Please design the cage that spaces the rollers in a greased truck wheel bearing and keeps them on the inner ring when the cup is removed. All heights are from the ring's front face, positive toward the large end.

There are 19 rollers, 22 mm long, tapering from 10.8 to 9.66 mm. Their axes lean 11 degrees, with the large-end centres on a 79.2 mm circle at height 23.4. The cup around them is a 12.5 degree cone, 84.3 mm across at height 10.

The ring's small rib is 64.3 mm across and stands 1.4 mm above the raceway; the rollers' small ends must not lift over it. The ring goes in from the large end after the rollers.

Stay between heights -4 and 29, and clear a 62 mm washer in front of the ring. The cage turns at about 510 rpm and carries no wheel load. It sees -40 to 120 °C. Quantity: 100,000 a year.

At 120 °C a polyamide cage would be at its long-term limit, so I draw this one from 1.9 mm DC01 sheet, which is also soft enough to be closed over the rollers after fitting. It is phosphated.

The wall is a cone parallel to the roller axes and 1.7 mm outside them. That leaves about 1.2 mm to the cup at the small end. Each window is 9.7 mm wide at the large end and narrows with the roller, always 1.1 mm less than its diameter, so a roller cannot fall outward. It is 22.4 mm long, for 0.2 mm of play at each end.

The bars' inner edges are pressed to 21 degree slopes with 0.15 mm clearance. A roller can therefore move out only 0.4 mm, or 0.8 mm with the cage pushed aside, which at nominal sizes is short of the 1.4 mm rib.

An inward flange stiffens the small end. It stands 2.5 mm in front of the ring, and its 66 mm bore clears the washer. The windows stop just above its bend, which has a 2 mm inside radius.

CAD program (FreeCAD, mm):

```python
"""Cage."""

import FreeCAD as App
import Part
from FreeCAD import Vector
from math import atan, cos, degrees, radians, sin, tan

ROLLERS = 19  # evenly spaced
PITCH_D, PITCH_Z = 79.2, 23.4  # circle through the centres of the large ends
LEAN = 11  # roller axis to bearing axis; suits the standard cup's half-angle of 12.5
ROLLER_D = 10.8
ROLLER_L = 22
SHEET = 1.9  # 14 gauge
WALL_OFFSET = 1.7  # the wall lies this far outside the roller axes
RIM_Z, RIM_EDGE = 27.5, 0.5
CAGE_PROUD = 2.5  # the flange stands beyond the ring's front face
BEND_RADIUS = 2
FLANGE_BORE = 66
WINDOW_W, WINDOW_CORNER = 9.7, 0.4  # narrower than a roller, which so cannot fall out
END_PLAY, BAR_PLAY = 0.2, 0.15  # roller to window, each side
BAR_SLOPE = 21  # coined faces on which the rollers bear
WINDOW_L = ROLLER_L + 2 * END_PLAY
APEX = PITCH_D / 2 / sin(radians(LEAN))
TAPER = degrees(atan(ROLLER_D / 2 / APEX))
# a roller's large end: z along it, x outward
POCKET = App.Placement(Vector(PITCH_D / 2, 0, PITCH_Z), App.Rotation(Vector(0, 1, 0), LEAN))


def on_wall(depth, z, spread=0):
    """(r, z) in the cage's wall, depth from its inside; a spread opens the small end and leaves the rim at size."""
    rim = PITCH_D / 2 + (WALL_OFFSET + depth) / cos(radians(LEAN)) + (RIM_Z - PITCH_Z) * tan(radians(LEAN))
    return rim - (RIM_Z - z) * tan(radians(LEAN - spread)), z


def lip(spread):
    """Radius of the flange's bore."""
    return FLANGE_BORE / 2 + on_wall(0, 0, spread)[0] - on_wall(0, 0)[0]


def basket(spread=0):
    """The cage's drawn cone with its inward flange, without windows."""
    under, floor = -CAGE_PROUD, SHEET - CAGE_PROUD
    heel_out, rim_out = on_wall(SHEET, under, spread), on_wall(SHEET, RIM_Z)
    heel_in, rim_in = on_wall(0, floor, spread), on_wall(0, RIM_Z)
    start = (lip(spread), under)
    section = [start, heel_out, rim_out, rim_in, heel_in, (lip(spread), floor), start]
    face = Part.Face(Part.makePolygon([Vector(r, 0, z) for r, z in section]))
    body = face.revolve(Vector(0, 0, 0), Vector(0, 0, 1), 360)
    for (r, z), radius in (
        (heel_in, BEND_RADIUS),
        (heel_out, BEND_RADIUS + SHEET),
        (rim_out, RIM_EDGE),
    ):
        corner = Vector(r, 0, z)
        edges = [e for e in body.Edges if e.isClosed() and e.Vertexes[0].Point.isEqual(corner, 1e-5)]
        body = body.makeFillet(radius, edges)
    return body


# z runs from the roller's large end to its small end
large, small = WINDOW_W / 2, WINDOW_W / 2 - WINDOW_L * tan(radians(TAPER))
opening = Part.Face(Part.makePolygon([
    Vector(0, -large, -END_PLAY),
    Vector(0, large, -END_PLAY),
    Vector(0, small, ROLLER_L + END_PLAY),
    Vector(0, -small, ROLLER_L + END_PLAY),
    Vector(0, -large, -END_PLAY),
])).extrude(Vector(ROLLER_D / 2, 0, 0))
opening = opening.makeFillet(WINDOW_CORNER, [e for e in opening.Edges if e.BoundBox.XLength > 1])

# the slopes of the two bars
inner = (ROLLER_D / 2 + BAR_PLAY) / cos(radians(BAR_SLOPE))
outer = inner - ROLLER_D / 2 * tan(radians(BAR_SLOPE))
narrowing = WINDOW_L * tan(radians(TAPER)) / cos(radians(BAR_SLOPE))
slope = Part.Face(Part.makePolygon([
    Vector(0, 0, -END_PLAY),
    Vector(ROLLER_D / 2, 0, -END_PLAY),
    Vector(ROLLER_D / 2, outer, -END_PLAY),
    Vector(0, inner, -END_PLAY),
    Vector(0, 0, -END_PLAY),
])).extrude(Vector(0, -narrowing, WINDOW_L))
slopes = slope.fuse(slope.mirror(Vector(0, 0, 0), Vector(0, 1, 0))).removeSplitter()
window = opening.fuse(slopes).removeSplitter()

cone = basket()
window.Placement = POCKET * App.Placement(Vector(0, 0, 0), App.Rotation(Vector(1, 0, 0), 180))
pockets = [
    window.rotated(Vector(0, 0, 0), Vector(0, 0, 1), i * 360 / ROLLERS)
    for i in range(ROLLERS)
]
cage = cone.cut(pockets)

result = cage
Part.show(result)
```
